An air isolator stands on the steel top of a welded frame. This part closes the isolator's lower air chamber and holds the isolator down.

- Datum: the isolator's vertical axis
- Above: a mild steel housing, 127 mm across its flats, with corner faces 70.7 mm from the axis and a 101.6 mm bore. The joint must be airtight at 690 kPa, also in a leak test before the isolator is mounted
- Below: a flat top with four M8 threads on a 142 mm square, parallel to the housing's flats; 16 mm washers
- The screws are driven from above, past a 152.4 mm round flange on the housing. The isolator's load plate covers one of them, 242 mm above the top at its lowest; on three of every four isolators a height probe hangs over another, down to 146 mm above the top
- Load: 4.9 kN down; motors push the housing sideways with up to 385 N, 135 mm above the top
- Clean room, wiped with alcohol
- 160 a year

The plate has to be an airtight floor and a foot at once. The housing is mild steel, so I use S235 plate and weld the two together all round. Laser cutting gives outline and holes in one step, without tooling for 160 a year.

At 165.1 mm square the plate stands 19 mm beyond the housing's flats, which leaves room for the weld. The screws lie 100.4 mm from the axis, so their washers stay 21.7 mm clear of the corner faces, and a key passes outside the flange. Under the load plate and the probe a long straight key won't go in, but at least 126 mm is free above the screw heads, enough for a 6 mm L-key. Upright, its long arm of about 90 mm runs the screw down; then the short arm goes in, and the long one is the lever that tightens it.

In the leak test nothing backs the plate. Only the weld round the housing's outside holds it, so the air can press on it out to there, at most 73.2 mm from the axis. At 9.53 mm thick, 690 kPa bends it to no more than 1.24 x 0.69 x 73.2²/9.53², about 50 MPa, against the 235 MPa at which S235 yields. The motors' push adds 385 x 135/142, or 366 N, to a pair of screws.

The holes are 9.6 mm, 0.8 mm clear round each screw. None lies inside the weld, where it would leak. The plate is painted together with its housing.

The part in CadQuery (millimetres):

```python
"""Base plate."""

import cadquery as cq

BASE, BASE_T, BASE_R, BASE_BOLT, BASE_HOLE = 165.1, 9.53, 8, 71, 9.6

result = (
    cq.Workplane("XY")
    .box(BASE, BASE, BASE_T, centered=(True, True, False))
    .edges("|Z")
    .fillet(BASE_R)
    .faces(">Z")
    .workplane(origin=(0, 0, BASE_T))
    .rarray(2 * BASE_BOLT, 2 * BASE_BOLT, 2, 2)
    .hole(BASE_HOLE)
)
```
